- Lower half of the dry box in a pool robot. Datum: floor, midway between the axles; x left, y aft, z up; mm.
- Contents: battery 131 x 134 x 38, centre y 112, underside z 32, on foam; its cradle is screwed down at x ±76, y 58 and 166, z 39. Circuit board 164 x 56 at y 154, z 80.5.
- Two gearmotors, 36 across and 87 long, go in from the sides on the axis y 104.5, z 89. Their caps seat at x ±100, with a 57 pilot and four screws on a 53 square.
- Cover: underside z 135.6, over a 3.2 gasket cord on a line of about 179 x 150, centre y 112.
- Chassis floor: top z 21.5; aft of y 179.5 it curves up, at a radius of 71 about y 157.5, z 89. Screws at x ±78, y 80 and 144; dowel hole and slot of 6.08 at x ±42, y 104.5.
- Room: x ±119, y 20 to 205; below z 35 only x ±93 and from y 31, between floor ribs, screw bosses and ballast. The charging socket reaches forward to y 198 at x 94, z 91.
- IP68 at 3 m: 30 kPa from outside.
- 30,000 a year.

Water pressure and a lasting seal decide this piece. PC-ABS is stiff and tough, and it moulds with little warp, which the gasket needs. It is injection moulded and parted at the flange; two slides form the motor ports.

Walls and floor are 4 mm. The floor is the largest flat face, so nine ribs, 3 mm wide and high and 12 mm apart, stiffen it. They end at z 29.3, which leaves 2.7 mm under the battery for the floor to bow inward. A 9 mm radius at the foot spreads the bending there, and clears the curve of the chassis floor by 0.4 mm.

The wall's top is a tongue that ends at z 133.2 and squeezes the cord to 2.4 mm, a quarter of its thickness. Fourteen screw posts stand outside the seal, so no screw can leak.

The feet's screw holes are blind for the same reason. Two dowels under the motors' axis locate the box, so the motor shafts sit in the right place whatever the screws' play.

The model, in CadQuery:

```python
"""Motor box."""

import math
import cadquery as cq


def tan(degrees):
    return math.tan(math.radians(degrees))


DRAFT = 0.6
AXLE_Y, AXLE_Z = 157.5, 89
X = cq.Vector(1, 0, 0)
Z = cq.Vector(0, 0, 1)
MEDIUM = (3.5, 2.75, 3.9, 7.5)
FLOOR_Z, FLOOR_T = 18, 3.5
DRIVE_M = 2
RING_TEETH = 66
PINION_TEETH = 13
MOTOR_Y = AXLE_Y - DRIVE_M * (RING_TEETH - PINION_TEETH) / 2
BOX_W, BOX_L, BOX_Y, BOX_R, BOX_T = 183, 154, 112, 17, 4
BOX_Z, COVER_Z, BOX_FOOT_R = (22.3, 133.2), 135.6, 9
FLOOR_RIBS, DOWEL_X, DOWEL_D = range(-48, 49, 12), 42, 6
BOX_FEET = [(x, y) for x in (-78, 78) for y in (80, 144)]
BOX_SCREWS = [(x, BOX_Y + s * (BOX_L / 2 + 7)) for s in (-1, 1) for x in (-72, -24, 24, 72)] + [(s * (BOX_W / 2 + 7), BOX_Y + y) for s in (-1, 1) for y in (-54, -8, 40)]
PAD_X = 100
PORT_D, CAP_SCREWS = 57, 53
PACK = (131, 134, 38)
PACK_Y = 112
CRADLE_SCREWS, CRADLE_Z = [(x, y) for x in (-76, 76) for y in (58, 166)], 39


def pins(spots, way, d, length, draft=DRAFT):
    """Round holes or pegs, d across where they start, that narrow on their way."""
    end = d / 2 - length * tan(draft)
    return cq.Workplane().newObject([cq.Solid.makeCone(d / 2, end, length, cq.Vector(*p), way) for p in spots])


def bosses(tops, way, d, length):
    """Bosses, d across at their top, that widen on their way to the wall."""
    return pins(tops, way, d, length, -DRAFT)


def at_height(spots, z):
    return [(x, y, z) for x, y in spots]


def slab(at, way, w, h, length, r=0.0, draft=DRAFT):
    """A rib, pad or pocket of w by h where it starts, that narrows on its way."""
    profile = cq.Sketch().rect(w, h)
    if r:
        profile = profile.vertices().fillet(r).reset()
    return cq.Workplane(cq.Plane(at, X, way)).placeSketch(profile).extrude(length, taper=draft)


def box_outline(inset, z):
    """Width, length and corner radius of the box's wall at a height."""
    less = inset + (BOX_Z[1] - z) * tan(DRAFT)
    return BOX_W - 2 * less, BOX_L - 2 * less, BOX_R - less


def box_body(inset):
    w, l, r = box_outline(inset, BOX_Z[1])
    body = slab((0, BOX_Y, BOX_Z[1]), -Z, w, l, BOX_Z[1] - BOX_Z[0] - inset, r)
    return body.faces("<Z").edges().fillet(BOX_FOOT_R - inset)


def cap_screw_spots(s):
    return [(s * PAD_X, MOTOR_Y + a * CAP_SCREWS / 2, AXLE_Z + b * CAP_SCREWS / 2) for a in (-1, 1) for b in (-1, 1)]


def make_motor_box():
    floor, flange = BOX_Z[0] + BOX_T, COVER_Z - 11
    above = cq.Workplane("XY", origin=(0, BOX_Y, flange + 1)).box(300, 300, 20, centered=(True, True, False))
    box = box_body(0).cut(above)
    box = box.union(slab((0, BOX_Y, flange), Z, BOX_W, BOX_L, BOX_Z[1] - flange, BOX_R))  # tongue that presses the gasket
    rim = (
        cq.Workplane("XY", origin=(0, BOX_Y, flange))
        .rect(BOX_W + 22, BOX_L + 22)
        .extrude(3)
        .edges("|Z")
        .fillet(BOX_R + 5)
    )
    box = box.union(rim)
    box = box.union(pins(at_height(BOX_SCREWS, flange), Z, MEDIUM[3], COVER_Z - flange))
    box = box.cut(pins(at_height(BOX_SCREWS, COVER_Z), -Z, MEDIUM[1], COVER_Z - flange, 0.5))
    box = box.union(bosses(at_height(BOX_FEET, FLOOR_Z + FLOOR_T), Z, MEDIUM[3] + 1, 2))
    for s in (-1, 1):  # dowels under the gearmotors' axis
        dowel = (
            cq.Workplane("XZ", origin=(s * DOWEL_X, MOTOR_Y, BOX_Z[0]))
            .polyline([(0, -3.8), (DOWEL_D / 2 - 0.7, -3.8), (DOWEL_D / 2 - 0.03, -3), (DOWEL_D / 2, 0), (0, 0)])
            .close()
            .revolve(360, (0, 0, 0), (0, 1, 0))
        )
        box = box.union(dowel)

    # Ports for the two gearmotors
    for s in (-1, 1):
        box = box.union(bosses([(s * PAD_X, MOTOR_Y, AXLE_Z)], X * -s, PORT_D + 8.6, 11))
        box = box.union(bosses(cap_screw_spots(s), X * -s, MEDIUM[3], 11))
    box = box.cut(box_body(BOX_T))
    box = box.union(bosses(at_height(BOX_FEET, floor + 9.2), -Z, MEDIUM[3] + 1, 9.2))  # the feet's holes are blind
    within = box_body(BOX_T / 2)
    for x in FLOOR_RIBS:  # at 3 m of water the floor bows 1.2, and stays 1.5 clear of the pack
        box = box.union(slab((x, BOX_Y, floor), Z, 3, BOX_L - BOX_T, 3).intersect(within))
    for s in (-1, 1):
        box = box.cut(pins([(s * PAD_X, MOTOR_Y, AXLE_Z)], X * -s, PORT_D, 14))
        box = box.cut(pins(cap_screw_spots(s), X * -s, MEDIUM[1], 10.6, 0.5))
    box = box.cut(pins(at_height(BOX_FEET, FLOOR_Z + FLOOR_T), Z, MEDIUM[1], 11, 0.5))

    # Bosses for the battery's cradle, and ribs round the pack
    box = box.union(bosses(at_height(CRADLE_SCREWS, CRADLE_Z), -Z, MEDIUM[3], CRADLE_Z - floor))
    box = box.cut(pins(at_height(CRADLE_SCREWS, CRADLE_Z), -Z, MEDIUM[1], CRADLE_Z - floor, 0.5))
    for s in (-1, 1):
        box = box.union(slab((0, PACK_Y + s * (PACK[1] / 2 + 1.5), floor), Z, 104, 2, 11))
    return box


result = make_motor_box()
```
